Wanted: the large wheel of a right-angle bevel pair, which turns a tool spindle at up to 3,000 rpm with 50 Nm peak, both ways. Distances run along the spindle, rearward from the crossing point of the axes.

- Pinion: 15 teeth, module 2.25 at the heel, face 12, right-hand spiral of 35 degrees, normal pressure angle 20 degrees, addendum 2.4. Ratio 15:27.
- Spindle seat 26.01 mm. A key 8 mm wide and 18 long stands 3 mm out of it.
- In front, a setting shim 37 mm across ends at 13.5. Behind, a 30 mm spacer clamps at 31.5.
- The housing is 63 mm in bore; from 23.75 on it narrows to 48 mm, in a bearing carrier that is taken off before the wheel.

The wheel must come off again whenever its shim is changed, with only its rear face in reach. Grease lubrication. 300 a year.

The ratio needs 27 teeth with a left-hand spiral. The addendum is 1.4 mm, short to match the pinion's long one, and keeps the tips at 62.1 mm inside the 63 mm housing.

The hub lies behind the teeth, where a cutter can leave the gaps freely. It is 46 mm in diameter, 1 mm clear of the narrow housing, and starts at 23. A 38 mm dish in front lets the 37 mm shim reach the web at 13.5. That leaves 18 mm of bore for the key: 3,850 N over 18 x 2.7 mm is 79 MPa.

The bore is 26.00 mm on a 26.01 mm seat, so the wheel grips lightly. Two M5 threads in the rear face, square to the keyway, take a puller.

16MnCr5 is turned, broached for the key and five-axis milled. After case-hardening, bore, web and rear face are ground, because they decide how true the teeth run.

The part in CadQuery (millimetres):

```python
"""Bevel wheel."""

from math import acos, atan, cos, hypot, log, pi, radians, sin, tan
import cadquery as cq

BREAK = 0.5  # chamfer of outer edges
WIDTH = 85
PRESSURE_ANGLE = 20
BEVEL_BACKLASH = 0.08
BEVEL_MODULE, PINION_TEETH, WHEEL_TEETH, BEVEL_W, SPIRAL_ANGLE = 2.25, 15, 27, 12, 35
PINION_HAND = 1  # right-handed, so that a right-hand cut pushes the pinion out of mesh
ADDENDUM = {PINION_TEETH: 2.4, WHEEL_TEETH: 1.4}
CROWNING = {PINION_TEETH: 0.015, WHEEL_TEETH: 0}  # off each flank at toe and heel
ROOT_CLEARANCE = 0.6
CONE_DISTANCE = BEVEL_MODULE * hypot(PINION_TEETH, WHEEL_TEETH) / 2
WHEEL_WEB = 13.5
WHEEL_RIM_BACK = 23
WHEEL_BACK = 31.5
WHEEL_BORE, WHEEL_DISH_D, WHEEL_HUB_D, PULLER_CIRCLE = 26, 38, 46, 36
WHEEL_KEY = (8, WHEEL_BACK - WHEEL_WEB, 4, 3.3, 7)  # DIN 6885: width, length, depth in shaft and in hub, height


def pitch_angle(teeth):
    return atan(teeth / (PINION_TEETH + WHEEL_TEETH - teeth))


def on_cone(teeth, distance, height):
    """Corner of a bevel blank at a cone distance; its height over the pitch cone is given at the heel."""
    angle, height = pitch_angle(teeth), height * distance / CONE_DISTANCE
    return 2 * (distance * sin(angle) + height * cos(angle)), distance * cos(angle) - height * sin(angle)


def tooth_tips(teeth):
    return [on_cone(teeth, distance, ADDENDUM[teeth]) for distance in (CONE_DISTANCE - BEVEL_W, CONE_DISTANCE)]


def land(d, start, end, first=0, last=0):
    """A cylinder in an outline, with the chamfers at its start and its end."""
    return [(d, start, first), (d, end, last)]


def chamfered(outline):
    """The points of an outline with its chamfers worked in."""
    points = []
    for i, (d, z, *size) in enumerate(outline):
        corner = cq.Vector(d / 2, z)
        if any(size):
            neighbours = outline[i - 1], outline[(i + 1) % len(outline)]
            points += [corner + (cq.Vector(n[0] / 2, n[1]) - corner).normalized() * size[0] for n in neighbours]
        else:
            points.append(corner)
    return [(p.x, p.y) for p in points]


def half_section(outside, inside):
    """Outline to revolve about z. Both outlines run the same way."""
    return cq.Workplane("XZ").polyline(chamfered([*outside, *reversed(inside)])).close()


def tapped(body, places, d, core, thread_depth, drill_depth, mouth):
    """Cuts a tapped hole at each of the places on the current workplane."""
    return (
        body.pushPoints(places)
        .cskHole(d, mouth, 90, depth=thread_depth)
        .pushPoints(places)
        .hole(core, drill_depth)
    )


M5_TAP = (5, 4.2, 7.5, 9.5, 5.4)
WHEEL_TOE, WHEEL_RIM = tooth_tips(WHEEL_TEETH)
BACK_CONE = 2 / tan(pitch_angle(WHEEL_TEETH))  # diameter lost for each mm of height
WHEEL_OUTSIDE = [WHEEL_TOE, WHEEL_RIM, (WHEEL_RIM[0] - BACK_CONE * (WHEEL_RIM_BACK - WHEEL_RIM[1]), WHEEL_RIM_BACK), *land(WHEEL_HUB_D, WHEEL_RIM_BACK, WHEEL_BACK, 0, BREAK)]
WHEEL_INSIDE = [(WHEEL_DISH_D, WHEEL_WEB), *land(WHEEL_BORE, WHEEL_WEB, WHEEL_BACK, BREAK, 0.2)]


def bevel_gap(teeth, hand):
    """One tooth gap: spherical involute flanks and a round root along a logarithmic spiral, apex at the origin."""
    pitch, mate = pitch_angle(teeth), PINION_TEETH + WHEEL_TEETH - teeth
    pressure = atan(tan(radians(PRESSURE_ANGLE)) / cos(radians(SPIRAL_ANGLE)))
    base = pi / 2 - acos(sin(pitch) * cos(pressure))
    half_gap = (pi * BEVEL_MODULE / 2 + (ADDENDUM[mate] - ADDENDUM[teeth]) * tan(pressure) + BEVEL_BACKLASH / 2) / (BEVEL_MODULE * teeth)
    low, high = -ADDENDUM[mate], ADDENDUM[teeth] + 0.4

    def involute(polar):
        return acos(cos(polar) / cos(base)) / sin(base) - acos(tan(base) / tan(polar)) if polar > base else 0

    def ray(distance, height, side):
        polar = pitch + atan(height / CONE_DISTANCE)
        spiral = hand * tan(radians(SPIRAL_ANGLE)) / sin(pitch) * log(distance / (CONE_DISTANCE - BEVEL_W / 2))
        crown = CROWNING[teeth] * (2 * (CONE_DISTANCE - distance) / BEVEL_W - 1) ** 2 / (distance * sin(pitch))
        turn = spiral + side * (half_gap + crown + involute(polar) - involute(pitch))
        return cq.Vector(sin(polar) * cos(turn), sin(polar) * sin(turn), cos(polar))

    def point(station, height, side):
        distance = station
        for _ in range(12):  # slides along the flank into the section's plane
            distance = station / ray(distance, height, side).dot(ray(station, 0, 0))
        return ray(distance, height, side) * distance

    first = CONE_DISTANCE - BEVEL_W - (2 if teeth == PINION_TEETH else 0.6)
    sections = []
    for station in [first + (CONE_DISTANCE + 0.5 - first) * i / 5 for i in range(6)]:
        left, right = [[point(station, low + (high - low) * i / 5, side) for i in range(6)] for side in (-1, 1)]
        outline = [
            cq.Edge.makeSpline(left),
            cq.Edge.makeLine(left[-1], right[-1]),
            cq.Edge.makeSpline(right[::-1]),
            cq.Edge.makeThreePointArc(right[0], point(station, low - ROOT_CLEARANCE, 0), left[0]),
        ]
        sections.append(cq.Wire.assembleEdges(outline))
    return cq.Solid.makeLoft(sections)


gap = bevel_gap(WHEEL_TEETH, -PINION_HAND)
gaps = cq.Workplane("XY").newObject(
    [gap.moved(cq.Location((0, 0, 0), (0, 0, 1), 360 * i / WHEEL_TEETH)) for i in range(WHEEL_TEETH)]
)
keyway = cq.Workplane("XY").box(WHEEL_BORE / 2 + WHEEL_KEY[3], WHEEL_KEY[0], WIDTH, centered=(False, True, True))

wheel = half_section(WHEEL_OUTSIDE, WHEEL_INSIDE).revolve(360, (0, 0, 0), (0, 1, 0)).cut(keyway)
wheel = tapped(
    wheel.faces(">Z").workplane(origin=(0, 0, WHEEL_BACK)),
    [(0, PULLER_CIRCLE / 2), (0, -PULLER_CIRCLE / 2)],  # for a puller
    *M5_TAP,
)
wheel = wheel.cut(gaps)

result = wheel
```
